A school's underwater vehicle collects rings in a pool on two straight arms that point forward from its frame. This part is the straight length of one arm.

- Rear end: enters a PVC pipe fitting on the frame. The socket tapers from 21.55 mm at its mouth to 21.22 mm at its stop, 19 mm in.
- Front end: enters an identical socket, facing the first on the same axis, in an upturned end fitting.
- Ring: 80 mm bore, up to 55 mm wide along the arm. It rests between the two socket mouths.
- Load: 1 N from the ring in air. At worst the vehicle's 15 N stands on the end fitting's tip, 54 mm beyond that fitting's socket mouth.
- Chlorinated water; the arm must flood and drain through its ends.
- 10,000 a year.

The ring needs 55 mm between the socket mouths. I give it 66, and 19 mm in each socket makes the part 104 mm long.

Half-inch Schedule 40 PVC pipe suits the sockets. Its 21.3 mm lies between their mouth and stop diameters, so the taper closes on it near the bottom, and PVC cements to PVC. Chlorinated water does not corrode it.

With 15 N on the end fitting's tip, the lever back to the rear socket's mouth is 66 + 54 = 120 mm. The pipe's 2.8 mm wall gives a section modulus of 669 mm³, so the stress is 1800 / 669 = 2.7 MPa, far below the 50 or so that PVC bears.

The 15.7 mm bore stays open from end to end for water and air. The part is sawn square to length and deburred at both ends, inside and out, because a burr would scrape the cement off the socket's wall. It needs no other work.

The part in build123d (millimetres):

```python
"""Prong."""

from build123d import *

PIPE_D, PIPE_WALL = 21.3, 2.8
STOP = 13  # from a fitting's centre to the pipe's end
TIP_STOP = 5
LENGTH, WIDTH, HEIGHT = 210, 160, 96
PRONG = 122
STUB = 90
LINK = 85
MAST = 128
SPUR = 80
SADDLE_WEB = 9
PIPE_LENGTHS = {
    "side_rail": LENGTH - 2 * STOP,
    "cross_rail": WIDTH - 2 * STOP,
    "upright": HEIGHT - 2 * STOP,
    "prong": PRONG - STOP - TIP_STOP,
    "stub": STUB - STOP,
    "link": LINK - 2 * STOP,
    "spur": SPUR - STOP,
    "saddle": 2 * SADDLE_WEB,
    "mast": MAST - 2 * STOP,
}


def tube(d, bore, length):
    with BuildPart() as piece:
        with BuildSketch():
            Circle(d / 2)
            Circle(bore / 2, mode=Mode.SUBTRACT)
        extrude(amount=length)
    return piece.part


name = "prong"

result = tube(PIPE_D, PIPE_D - 2 * PIPE_WALL, PIPE_LENGTHS[name])
```
